- Outer skin for the first segment of a robotic finger; 600 a year, white like the back of the hand, 1 m drops.
- Datum: knuckle axis; x across, y to the palm, z along the finger. The next joint is at z 31, where the tip folds by about 100° towards the palm.
- Inside is a metal frame 9.2 mm wide, from y -3.9 to 3.1. Its knuckle end is rounded to R4.3 and so reaches y -4.3, and a crank near the knuckle reaches y 7.6. A loose crank pin, 10 mm long, must be kept from sliding out.
- Hinge bushes and pins are 9.9 mm across without the pins' heads. The pins go in after the cover; the knuckle pin has a Ø4 head at one end and a screw with a Ø4 head at the other, which stand out to 6.6 mm from the middle.
- Moving rods reach y 6.4 in front. Behind the knuckle, rods and a fixed tongue reach 7.9 mm from the axis.
- The frame has an M2 thread facing +x at y 0, z 13.5, in a Ø4.6 pad that stands out to x 5.05.
- The knuckle end turns from -5 to 85° in an opening 14.7 mm wide with R3 corners.

The cover has to go over a finished frame, so its inside is one straight channel, 9.5 mm wide, with a wider groove for the bushes along its whole length. It slides on from the tip, and a single countersunk M2 screw locks it.

Channel, groove and crank room would need long cores in a mould, and 600 a year don't pay for one. Powder-printed PA12 makes them freely, is tough enough for knocks and takes paint.

Outside it is 13.8 mm wide at the knuckle, 13.2 at the far end and 12.4 at the waist, where about 1.1 mm of wall remains beside the groove. The walls at the crank stand 10.3 mm apart and keep the 10 mm pin in.

The heel is rounded about the knuckle, and its edges are bevelled 0.6 × 1.5 mm to turn past the opening's round corners. A notch in the back lets rods and tongue through. The far end slopes away in front, so that the tip can fold.

The part in FreeCAD (millimetres):

```python
"""Medium proximal cover."""

import math
import FreeCAD as App
import Part
from FreeCAD import Vector

PROXIMAL = {"Long": 38, "Medium": 31, "Short": 26}
CLEAR = {1.6: 1.8, 2: 2.2, 2.5: 2.7, 3: 3.4}
SINK = 2.24  # ISO 10642 head, in diameters
DOWEL = 2
PIN_HEAD = (4, 1.5)
BUSH_FLANGE_D = 5
BUSH_FLANGE = 0.3
PLAY = 0.1
PRINT_PLAY = 0.3
TONGUE, ROD_T, CHEEK = 3.8, 1, 1.5
HUB_W = TONGUE + 2 * (PLAY + ROD_T)
FORK = HUB_W + 2 * PLAY
FRAME_W = FORK + 2 * CHEEK
PIN_L = FRAME_W + 2 * BUSH_FLANGE + PLAY
CRANK_R, CRANK_ANGLE = 7, 42
LUG_R, LUG_ANGLE = 5, 32  # the rods' pivot on the distal core
EYE_R = 2.1
FRAME_BACK = -3.9
FRAME_FRONT = 3.1
KNUCKLE_R = 4.3
COVER_BACK, COVER_FRONT, COVER_W, COVER_WAIST, NOTCH = -6.8, 7.5, 13.8, 12.4, (4.6, 9.6)
NOTCH_TOP, COVER_LOCK = {"Long": 12.2, "Medium": 10, "Short": 9.6}, Vector(6.3, 0, 13.5)
HEEL_BEVEL = (0.6, 1.5)  # across and inward: a cover's heel turns clear of the round corners of the shell's opening
FOLD = 1.2  # slope of the bevels that let a middle joint fold


def section(z, x0, x1, y0, y1, mid, n=3.3):
    """The outline across Z at z: x0 to x1 wide at mid, y0 to y1 deep. n: 2 an ellipse, 6 nearly square."""
    x, half, edges = (x0 + x1) / 2, (x1 - x0) / 2, []
    for high in (y1 - mid, y0 - mid):
        fine = []
        for k in range(401):
            t = k * math.pi / 400
            rise = abs(math.sin(t)) ** (2 / n) if 0 < k < 400 else 0
            fine.append(Vector(x + half * math.copysign(abs(math.cos(t)) ** (2 / n), math.cos(t)), mid + high * rise, z))
        run = [0]
        for a, b in zip(fine, fine[1:]):
            run.append(run[-1] + (b - a).Length)
        points, i = [fine[0]], 0
        for k in range(1, 12):
            s = run[-1] * k / 12
            while run[i + 1] <= s:
                i += 1
            points.append(fine[i] + (fine[i + 1] - fine[i]) * ((s - run[i]) / (run[i + 1] - run[i])))
        points.append(fine[-1])
        curve = Part.BSplineCurve()
        curve.interpolate(Points=points, Parameters=[float(k) for k in range(13)],
                          InitialTangent=Vector(0, high, 0), FinalTangent=Vector(0, -high, 0))
        edges.append(curve.toShape())
    return Part.Wire(edges)


def rounded(s, depth):
    """Rows that close the top end s over depth: flat, with an edge of that radius."""
    z, x0, x1, y0, y1, mid = s
    out = []
    for f in (0.12, 0.2, 0.3, 0.4, 0.5, 0.6, 0.7, 0.8, 0.87, 0.93, 0.97, 0.99, 1):
        edge = depth * (1 - f)
        out.append((z - depth * (1 - math.sqrt(1 - f * f)), x0 + edge, x1 - edge, y0 + edge, y1 - edge, mid))
    return out[::-1]


def even(rows, count=20):
    """Rows at even steps, on curves that pass through the given ones and never overshoot them: a loft through uneven sections bulges."""
    steps = [math.hypot(b[0] - a[0], max(abs(v - u) for u, v in zip(a[1:5], b[1:5]))) for a, b in zip(rows, rows[1:])]
    rates = [[(v - u) / h for u, v in zip(a, b)] for a, b, h in zip(rows, rows[1:], steps)]
    slopes = [rates[0], *([2 * p * q / (p + q) if p * q > 0 else 0 for p, q in zip(a, b)] for a, b in zip(rates, rates[1:])), rates[-1]]
    out = []
    for i in range(count):
        s, k = i * sum(steps) / (count - 1), 0
        while k < len(steps) - 1 and s > steps[k]:
            s, k = s - steps[k], k + 1
        t, h = s / steps[k], steps[k]
        out.append([(1 + 2 * t) * (1 - t) ** 2 * a + t * (1 - t) ** 2 * h * p + t * t * (3 - 2 * t) * b + t * t * (t - 1) * h * q
                    for a, b, p, q in zip(rows[k], rows[k + 1], slopes[k], slopes[k + 1])])
    return out


def skin(rows, edge):
    """A sculpted body that stands along z through rows (z, x0, x1, y0, y1), its top edge rounded."""
    rows = [(*r, (r[3] + r[4]) / 2) for r in rows]
    rows = even(rows[:-1] + rounded(rows[-1], edge))
    return Part.makeLoft([section(*r) for r in rows], True, False, False, 8)


X = Vector(1, 0, 0)
FAR = 120


def polar(radius, angle):
    return radius * math.cos(math.radians(angle)), radius * math.sin(math.radians(angle))


CRANK = polar(CRANK_R, CRANK_ANGLE)
LUG = polar(LUG_R, LUG_ANGLE)


def brick(xs, ys, zs):
    """A box between two values on each axis; one number is a centred width."""
    spans = [(-s / 2, s / 2) if isinstance(s, (int, float)) else sorted(s) for s in (xs, ys, zs)]
    return Part.makeBox(*(b - a for a, b in spans), Vector(*(a for a, _ in spans)))


def hole(at, way, d, depth=FAR):
    return Part.makeCylinder(d / 2, depth, at, way)


def cross_hole(y, z, d):
    return hole(Vector(-FAR / 2, y, z), X, d)


def countersunk(at, way, d, depth):
    return hole(at, way, CLEAR[d], depth).fuse(Part.makeCone(SINK * d / 2, 0, SINK * d / 2, at, way))


size = "Medium"

length, half, waist = PROXIMAL[size], COVER_W / 2, COVER_WAIST / 2
rows = ((-8, -half, half, COVER_BACK, COVER_FRONT), (3, -half, half, COVER_BACK, COVER_FRONT),
        (length / 2, -waist, waist, COVER_BACK + 0.2, COVER_FRONT), (length - 3.2, 0.3 - half, half - 0.3, COVER_BACK, COVER_FRONT))
cover = skin(rows, 1)

heel = -COVER_BACK + 0.2
radius = heel - PLAY
turn = PLAY + radius * math.sqrt(0.5)
corners = [(heel, -PLAY), (heel, NOTCH[0]), (9, NOTCH[1]), (9, length - 9 * FOLD), (0, length), (-heel, length - 4.8), (-heel, -PLAY)]
side = Part.Wire([
    *Part.makePolygon([Vector(-10, y, z) for y, z in corners]).Edges,
    Part.Arc(Vector(-10, -heel, -PLAY), Vector(-10, -turn, -turn), Vector(-10, -PLAY, -heel)).toShape(),
    Part.LineSegment(Vector(-10, -PLAY, -heel), Vector(-10, PLAY, -heel)).toShape(),
    Part.Arc(Vector(-10, PLAY, -heel), Vector(-10, turn, -turn), Vector(-10, heel, -PLAY)).toShape(),
])
cover = cover.common(Part.Face(side).extrude(Vector(20, 0, 0)))

across, inward = HEEL_BEVEL
bevel = ((half + across, heel - 2 * inward), (half + across, heel + inward), (half - 2 * across, heel + inward))
for way in (1, -1):
    points = [Vector(way * x, -r, 0) for x, r in bevel]
    face = Part.Face(Part.makePolygon(points + points[:1]))
    cover = cover.cut(face.revolve(Vector(0, 0, 0), X, 180))

for tool in (
    brick(FRAME_W + PRINT_PLAY, (FRAME_BACK - PLAY, FRAME_FRONT - PLAY + PRINT_PLAY), FAR),
    brick(PIN_L + 2 * PLAY, BUSH_FLANGE_D + 2 * PLAY, FAR),
    brick(FORK + 2 * PLAY, (0, LUG[0] + EYE_R + PLAY), FAR),
    brick(FORK + 4 * PLAY, (-10, 0), (-10, NOTCH_TOP[size])),  # the notch that shows the rods
    brick(FRAME_W - 0.8, (-10, 0), (-10, NOTCH[0])),
    brick(FRAME_W + PRINT_PLAY, (-KNUCKLE_R - PLAY, 10), (-10, 13)),  # room for the crank
    brick(PIN_L + 4 * PLAY, (0, 10), (-10, CRANK[1] + DOWEL)),
    cross_hole(0, 0, PIN_HEAD[0] + PRINT_PLAY),
    countersunk(COVER_LOCK, -X, 2, COVER_LOCK.x),
    hole(COVER_LOCK, X, SINK * 2),
):
    cover = cover.cut(tool)

result = cover.removeSplitter()
Part.show(result)
```
